The drive motor's cables leave the robot's dry compartment through a 24 mm hole in a flat metal deck. Below the deck it is wet. Close the hole round them.

The cables form one braided bundle, 13.5 mm thick, which passes the hole's centre at right angles to the deck. It is already in place when the seal goes on, and its end fittings are too large to thread through anything tight. The bundle is tied below, so it hardly moves. On the deck's upper, dry side another foam strip starts 19 mm behind the hole's centre; the other sides are free. The seal must come off for service. 100 a year.

Since the cables are there first, the seal has to open sideways. I use a pad of closed-cell EPDM foam, laser-cut and self-adhesive.

The pad is 44 × 36 mm and 12 mm thick. Over the 24 mm hole that leaves a glued land of 10 mm at the ends and 6 mm at the sides. Its short half is 18 mm, which fits in front of the neighbouring strip.

The hole in the foam is 11 mm, against a bundle of 13.5 mm, so the foam grips by 1.25 mm all round. It can't reach the gaps between the cables inside a braid, and through these water would pass the deck. So I ask the harness's designer to interrupt the braid for 32 mm, from 10 mm above the foam to 10 mm below it. There neutral-cure silicone sealant is pressed between the cables and round them, up to the same 13.5 mm, and cures before the harness is fitted. The motor's cables have silicone insulation, to which butyl mastic hardly sticks. A 0.5 mm slit runs from the hole to one end of the pad. The fitter opens it, lays it round the bundle and presses the pad down. The glue under the pad can't keep the slit shut by itself: the thicker bundle forces it open, and over the deck's hole the pad has nothing to stick to. So the fitter first coats both faces of the slit with contact adhesive, and presses them together round the bundle before the pad goes down. For service it is cut open along the slit, peeled off and renewed.

The part in CadQuery (millimetres); the model is of the foam pad alone:

```python
"""Rear lead seal. The hole's centre lies at x = 31, y = 689; z = 0 is the deck's upper face, and y runs to the rear."""

import cadquery as cq

LEAD_PORTS = {"steering": (0, 184, 4), "charge": (0, 204, 6.5), "traction": (31, 689, 11)}  # x, y and the hole in the foam, where leads leave the dry room

FOAM_T = 12


def lead_seal(outline, *leads):
    """A foam pad over an opening in a deck; each lead is laid through a slit into a hole smaller than itself."""
    seal = cq.Workplane("XY").placeSketch(outline).extrude(FOAM_T)
    for x, y, d in (LEAD_PORTS[name] for name in leads):
        port = cq.Workplane("XY", origin=(x, y, 0))
        hole = port.circle(d / 2).extrude(FOAM_T)
        slit = port.box(40, 0.5, FOAM_T, centered=(False, True, False))
        seal = seal.cut(hole).cut(slit)
    return seal


x, y, _ = LEAD_PORTS["traction"]

# Contact adhesive closes the slit; the harness is filled with silicone sealant where the foam grips it
result = lead_seal(cq.Sketch().push([(x, y)]).rect(44, 36).reset().vertices().fillet(5).reset(), "traction")
```
